When a drone's folding arm is latched open, a threaded link pushes on the arm's root and holds it against its stop. This part is the swivel that joins the two.

Requirements, measured from the middle of the swivel axis:

- Two nylon lugs on the root hold it, each from 5.3 to 9.1 mm off the middle, in bores reamed to 8.15 mm.
- The link has an M5 x 0.8 thread. It enters square to the swivel axis, at the middle, and ends 4 mm past the axis.
- The link pushes with up to 1.5 kN: 0.75 kN from flight and as much again from closing preload.
- It swivels by hand each time the arm is folded.
- Free space along the axis is 30 mm.
- It must not slide out once the link is in.
- It lives in rain and spray chemicals.
- Make 160,000 a year.

A plain cross-drilled pin is enough: 8 mm in diameter and 20 mm long, so it fills both lugs and stands 0.9 mm proud of each. The link's thread passes through its middle and keeps it from sliding out, so it needs no head or clip.

The tapped hole sets the material. Each lug takes 0.75 kN at 7.2 mm from the middle, which makes 5.4 N m. The two segments left beside an M5 hole have a section modulus of only about 8.6 mm³, so the stress is some 630 MPa. Soft stainless would yield. I use stainless 420, hardened to 45 HRC after drilling and tapping, then passivated.

It is turned from bar. Both ends have 0.5 mm chamfers to lead into the nylon bores. The 0.15 mm of play lets it swivel by hand.

The part in CadQuery (millimetres):

```python
"""Latch trunnion."""

import cadquery as cq

LINK_THREAD = 5
TRUNNION_D = 8
TRUNNION_LONG = 20

trunnion_hole = cq.Workplane("YZ").circle(LINK_THREAD / 2).extrude(TRUNNION_D, both=True)

result = (
    cq.Workplane("XY")
    .cylinder(TRUNNION_LONG, TRUNNION_D / 2)
    .edges("%CIRCLE")
    .chamfer(0.5)
    .cut(trunnion_hole)
)
```
